Sacks of 50 kg are lifted by vacuum, and this is the chamber that spreads it, 400 a year for a robot's gripper in dusty plants. From the centre, seen from above, it hangs on six rubber mounts with M8 studs, 10 mm long, at x = ±60 and y = 0 and ±80; an ejector block stands on top in the middle with a 20 mm port and M4 screws at x = ±22, and a vacuum switch needs an M10 × 1 thread at (-160, 0). Below, a sieve plate of 380 × 290 mm closes it with ten M5 screws, at x = 0 and ±150 with y = ±138, and at x = ±183 with y = ±60; the vacuum can reach 0.85 bar.

The head must be airtight and flat, so I mill it from one aluminium plate; a box of screwed walls would add four joints that could leak.

The outline follows the sieve plate. Its screws fix the rim: 14 mm wide, with the M5 threads in the middle. Everything inside is chamber, 352 x 262 mm and 30 mm deep, so air reaches every hole of the sieve.

The roof is 24 mm thick because of its threads, not the vacuum. The M8 holes are 13 mm deep for 10 mm studs, and with the drill's point they end more than 6 mm above the chamber, so they can't leak. Under 0.85 bar the roof sees only about 4 MPa.

Only the 20 mm port and the switch's thread go through. The ejector sits straight on its port, which saves a hose. The finished head weighs about 8.6 kg. Its outer edges are broken by 0.4 mm.

CAD program (FreeCAD, mm):

```python
"""Suction head."""

import FreeCAD as App
import Part
from FreeCAD import Vector

PITCH = {3: 0.5, 4: 0.7, 5: 0.8, 6: 1, 8: 1.25, 10: 1.5, 12: 1.75, 16: 2, 20: 2.5, 24: 3}
UP = Vector(0, 0, 1)
DOWN = Vector(0, 0, -1)


def grid(xs, ys):
    return [(x, y) for x in xs for y in ys]


EDGE_BREAK = 0.4


def centred(length, width, r, height):
    """A block on z = 0 with rounded upright edges."""
    block = Part.makeBox(length, width, height, Vector(-length / 2, -width / 2, 0))
    upright = [e for e in block.Edges if abs(e.CenterOfMass.z - height / 2) < 1e-3]
    return block.makeFillet(r, upright)


def tap(d, depth, at, into):
    """A blind tapped hole: the thread, its core hole and the drill's tip."""
    pitch = PITCH[d]
    core, floor = d / 2 - pitch / 2, depth + 2 * pitch
    thread = Part.makeCylinder(d / 2, depth, at, into)
    drill = Part.makeCylinder(core, floor, at, into)
    tip = Part.makeCone(core, 0, 0.6 * core, at + into * floor, into)
    return [thread, drill, tip]


MOUNTS = grid((-60, 60), (-80, 0, 80))
HEAD_L = 380
HEAD_W = 290
HEAD_H = 54
UNIT_SCREWS = [(-22, 0), (22, 0)]
SWITCH_AT = (-160, 0)
CHAMBER_H = 30
SIEVE_SCREWS = grid((-150, 0, 150), (-138, 138)) + grid((-183, 183), (-60, 60))

head = centred(HEAD_L, HEAD_W, 12, HEAD_H)
rims = [e for e in head.Edges if abs(e.CenterOfMass.z - HEAD_H / 2) > HEAD_H / 2 - 1e-3]
head = head.makeChamfer(EDGE_BREAK, rims)
head = head.cut(centred(HEAD_L - 28, HEAD_W - 28, 24, CHAMBER_H))

tools = []
# sieve screws
for x, y in SIEVE_SCREWS:
    tools += tap(5, 12, Vector(x, y, 0), UP)
# mounts
for x, y in MOUNTS:
    tools += tap(8, 13, Vector(x, y, HEAD_H), DOWN)
# ejector screws
for x, y in UNIT_SCREWS:
    tools += tap(4, 12, Vector(x, y, HEAD_H), DOWN)
# vacuum port
tools.append(Part.makeCylinder(20 / 2, HEAD_H - CHAMBER_H, Vector(0, 0, HEAD_H), DOWN))
# switch port M10x1
tools.append(Part.makeCylinder(10 / 2, HEAD_H - CHAMBER_H, Vector(*SWITCH_AT, HEAD_H), DOWN))
head = head.cut(tools)

result = head
Part.show(result)
```
